A cable chain feeds the moving bridge of a measuring machine. Its lower run needs a bed to lie in, in the channel between the granite base and the side cover. Datum: the granite's lower edge, level with the chain's fixed end; x along the travel, y outward.

- Threaded inserts in the granite's side: M4 at x = 0, 230 and 460, 36 mm up.
- The chain is 73 mm wide and 35 high, centred at y = 60. Its underside lies 10.5 mm below the datum.
- Its fixed end has M3 threads, entered from below, at x = 23, y = 48 and 72.
- At full travel it lies straight up to x = 458.
- The side cover's inner face is at y = 105; its hem lies 15 mm below the datum.
- Chain and leads weigh up to 3 kg.
- Sixty are needed each year.

There are only 4.5 mm between chain and hem, and the M3 heads must fit in there too. That asks for thin sheet: 1.5 mm galvanised steel, laser-cut and bent. The heads then clear the hem by about 1.3 mm. Hidden in the channel, the zinc is finish enough.

The floor is 100 mm wide, which leaves 5 mm to the side cover. The wall against the granite is 57 mm high, because it has to climb past the lower edge to reach the inserts. Its three holes lie above the chain's back. The outer wall is 22 mm. It keeps the chain from wandering outward, with 2 mm of play, and stiffens the floor along its free side.

The tray starts 20 mm behind the chain's end, where the leads come in, and runs to x = 480, so the lower run is carried over its whole length even with the bridge fully forward. Holes are half a millimetre wider than usual, to suit inserts bonded into stone.

The part in build123d (millimetres):

```python
"""Y chain tray. Its zero height is the floor's underside, 12 mm below the granite's lower edge."""

import math
from collections import defaultdict, namedtuple
from functools import cache
from build123d import *

DOWN = (0, 0, -1)
FAR = (0, 1, 0)
SHEET = 1.5
LEAD_IN = 0.5
PITCH = {2.5: 0.45, 3: 0.5, 4: 0.7, 5: 0.8, 6: 1, 8: 1.25, 12: 1.75, 20: 2.5}
CLEARANCE = {2.5: 2.9, 3: 3.4, 4: 4.5, 5: 5.5, 6: 6.6, 8: 9}
COUNTERBORE = {2.5: 5, 3: 6, 4: 8, 5: 10, 6: 11, 8: 14}
DRILL_POINT = 140
Y_TRAVEL = 825
BRIDGE_X = -244
Y_RANGE = (-355, Y_TRAVEL - 355)
Y_MID = BRIDGE_X + sum(Y_RANGE) / 2
BED_W = 1200
CHAIN_H = 35
CHAIN_PITCH = 46
TRAY_H = 22
Y_TRAY_X = (-20, 480)
Y_TRAY_W = 100
Y_TRAY_Z = 508
X_TRAY_Z = 1010
Y_CHAIN_X = 65
Y_CHAIN_Y = 660
X_CHAIN_X = -71.5
X_CHAIN_Y = 30


def facing(at, z, x=None):
    """A place whose z axis points along z."""
    return Location(Plane(origin=at, z_dir=z, x_dir=x))


def row(count, pitch):
    return [(k - (count - 1) / 2) * pitch for k in range(count)]


def size(span):
    return span[1] - span[0]


BRIDGE = Pos(BRIDGE_X, 0, 0)
Y_TRAY = Pos(Y_MID + Y_CHAIN_X, BED_W / 2, Y_TRAY_Z)
Y_CHAIN = Y_TRAY * Pos(0, Y_CHAIN_Y - BED_W / 2, SHEET)
X_TRAY = BRIDGE * Pos(X_CHAIN_X, 0, X_TRAY_Z) * Rot(0, 0, -90)
X_CHAIN = X_TRAY * Pos(-X_CHAIN_Y, 0, SHEET)
Fastening = namedtuple("Fastening", "d length grip faces copies")
STANDARDS = {"Cap screw": "ISO4762 M", "Button screw": "ISO7380 M", "Set screw": "ISO4026 M", "Dowel": "ISO2338 "}
CAP, BUTTON_HEAD, SET, DOWEL = STANDARDS
FITTED = defaultdict(list)


def fastener_name(kind, d, length):
    return f"{kind} {'' if kind == DOWEL else 'M'}{d}x{length}" if kind in STANDARDS else kind


def fastening(kind, d, length, grip, frames, way, points):
    """A pattern of like screws. Each point lies on the tapped face; the head bears grip further along way."""
    faces = [frame * facing((*p, 0)[:3], way) for frame in (frames if isinstance(frames, list) else [frames]) for p in points]
    seats = FITTED[fastener_name(kind, d, length)]
    copies = [f"{fastener_name(kind, d, length)}-{len(seats) + k + 1}" for k in range(len(faces))]
    seats += [face * Pos(0, 0, grip - length * (kind == DOWEL)) for face in faces]
    return Fastening(d, length, grip, faces, copies)


Y_TRAY_SCREWS = fastening(BUTTON_HEAD, 4, 8, SHEET, Y_TRAY, FAR, [(sum(Y_TRAY_X) / 2 + x, 0, CHAIN_H + 13) for x in row(3, 230)])
Y_CHAIN_SCREWS, X_CHAIN_SCREWS = (fastening(BUTTON_HEAD, 3, 6, SHEET, at, DOWN, [(CHAIN_PITCH / 2, y) for y in row(2, 24)]) for at in (Y_CHAIN, X_CHAIN))
CUT = Mode.SUBTRACT
HANGING = (Align.CENTER, Align.CENTER, Align.MAX)
Bore = namedtuple("Bore", "kind mouth d depth through")


def ends(span):
    """From and to; a plain number is a width about the middle."""
    return sorted(span) if isinstance(span, tuple) else (-span / 2, span / 2)


def rod(d, z, mode=Mode.ADD):
    with Locations((0, 0, ends(z)[1])):
        Cylinder(d / 2, size(ends(z)), align=HANGING, mode=mode)


def outline(*points):
    """A closed sketch through (x, y), or (x, y, radius) at a round corner."""
    turn = sum(a[0] * b[1] - a[1] * b[0] for a, b in zip(points, points[1:] + points[:1]))
    with BuildSketch() as sketch:
        Polygon(*[p[:2] for p in points[::1 if turn > 0 else -1]], align=None)
        for x, y, r in (p for p in points if len(p) > 2):
            fillet(sketch.vertices().sort_by_distance((x, y, 0))[0], r)
    return sketch.sketch


def folded(t, *points):
    """The section of a bent sheet that lies left of the line through the points; a third number is an inside radius other than t."""
    line = [Vector(*p[:2]) for p in points]
    lefts = [Vector(0, 0, 1).cross(b - a).normalized() for a, b in zip(line, line[1:])]
    this, other = [tuple(line[0])[:2]], [tuple(line[0] + lefts[0] * t)[:2]]
    for point, at, a, b in zip(points[1:], line[1:], lefts, lefts[1:]):
        r, outside = (*point, t)[2], a.cross(b).Z > 0
        mitre = at + (a + b) * (t / (1 + a.dot(b)))
        this.append((at.X, at.Y, r + t * outside))
        other.append((mitre.X, mitre.Y, r + t * (not outside)))
    return outline(*this, tuple(line[-1])[:2], tuple(line[-1] + lefts[-1] * t)[:2], *other[::-1])


def prism(sketch, axis, span, mode=Mode.ADD):
    """Extrudes a sketch in (y, z), (x, z) or (x, y) along the third axis."""
    low, high = ends(span)
    plane = {"x": Plane.YZ.offset(low), "y": Plane.XZ.offset(-high), "z": Plane.XY.offset(low)}[axis]
    extrude(plane * sketch, high - low, dir=plane.z_dir, mode=mode)


def metal_under(part, face):
    """The stretches of metal along a hole's axis, as depths under its face."""
    axis = Axis(face.position, -Plane(face).z_dir)
    depths = sorted({round((p - axis.position).dot(axis.direction), 3) for p, _ in part.find_intersection_points(axis)})
    return list(zip(depths[::2], depths[1::2]))


def pilot(hole):
    """Diameter and full depth of the drill that goes ahead of a tap or reamer."""
    return (round(hole.d - PITCH[hole.d], 2), hole.depth + 2 * PITCH[hole.d]) if hole.kind == "tap" else (hole.d - 0.2, hole.depth)


def point_of(d):
    return d / 2 / math.tan(math.radians(DRILL_POINT / 2))


def holes(builder, places, clear=(), tapped=(), reamed=(), more=(), play=0):
    """Drills a piece for its fastenings: clearance holes, counterbored where the head lies in the metal, threads and dowel holes. The piece keeps their list."""
    part, found = builder.part, {}
    box = part.bounding_box()
    for kind, sets in (("clear", clear), ("tap", tapped), ("ream", reamed)):
        for f, face in ((f, at.inverse() * face) for at in (places if isinstance(places, list) else [places]) for f in sets for face in f.faces):
            if any(v < a - f.length or v > b + f.length for v, a, b in zip(face.position, box.min, box.max)):
                continue
            low, high = {"clear": (-f.grip, 0), "tap": (0, 0.5), "ream": (-f.grip, f.length - f.grip)}[kind]
            metal = [s for s in metal_under(part, face) if s[0] < high - 0.01 and s[1] > low + 0.01]
            if not metal:
                continue
            top, bottom, made = metal[0][0], metal[-1][1], []
            if kind == "clear":
                if top < low - 0.01:
                    made.append(Bore("sink", face * Pos(0, 0, -top), COUNTERBORE[f.d], low - top, False))
                made.append(Bore("clear", face * Pos(0, 0, -top), CLEARANCE[f.d] + play, bottom - top, True))
            elif kind == "tap":
                depth = math.ceil(f.length - f.grip + 1.5 * PITCH[f.d])
                through = depth + 2 * PITCH[f.d] + point_of(f.d) + 1 > bottom
                made.append(Bore("tap", face, f.d, bottom if through else depth, through))
            elif bottom > 0.01:
                made.append(Bore("ream", face, f.d, high, False))
            elif top > low - 0.01:
                made.append(Bore("ream", face * Pos(0, 0, -top), f.d, -top, True))
            else:
                made.append(Bore("ream", face * Rot(180, 0, 0), f.d, f.grip + 2, False))
            found[kind, tuple(round(v, 1) for v in face.position)] = made
    listed, alike = [*more, *(hole for made in found.values() for hole in made)], defaultdict(list)
    for hole in listed:
        alike[hole._replace(mouth=None)].append(hole.mouth)
    for hole, mouths in alike.items():
        with Locations(*mouths):
            rod(hole.d, (-hole.depth - 0.5 * hole.through, 0), CUT)
            if hole.kind in ("tap", "ream") and not hole.through:
                d, depth = pilot(hole)
                rod(d, (-depth, 0), CUT)
                with Locations((0, 0, -depth)):
                    Cone(0, d / 2, point_of(d), align=HANGING, mode=CUT)
            if hole.kind in ("seat", "ream"):
                Cone(hole.d / 2, hole.d / 2 + LEAD_IN, LEAD_IN, align=HANGING, mode=CUT)
    builder.part.holes = listed


@cache
def make_y_chain_tray():
    with BuildPart() as p:
        prism(folded(SHEET, (0, CHAIN_H + TRAY_H), (0, 0), (Y_TRAY_W, 0), (Y_TRAY_W, TRAY_H)), "x", Y_TRAY_X)
        holes(p, Y_TRAY, clear=[Y_TRAY_SCREWS, Y_CHAIN_SCREWS], play=0.5)
    return p.part


result = make_y_chain_tray()
```
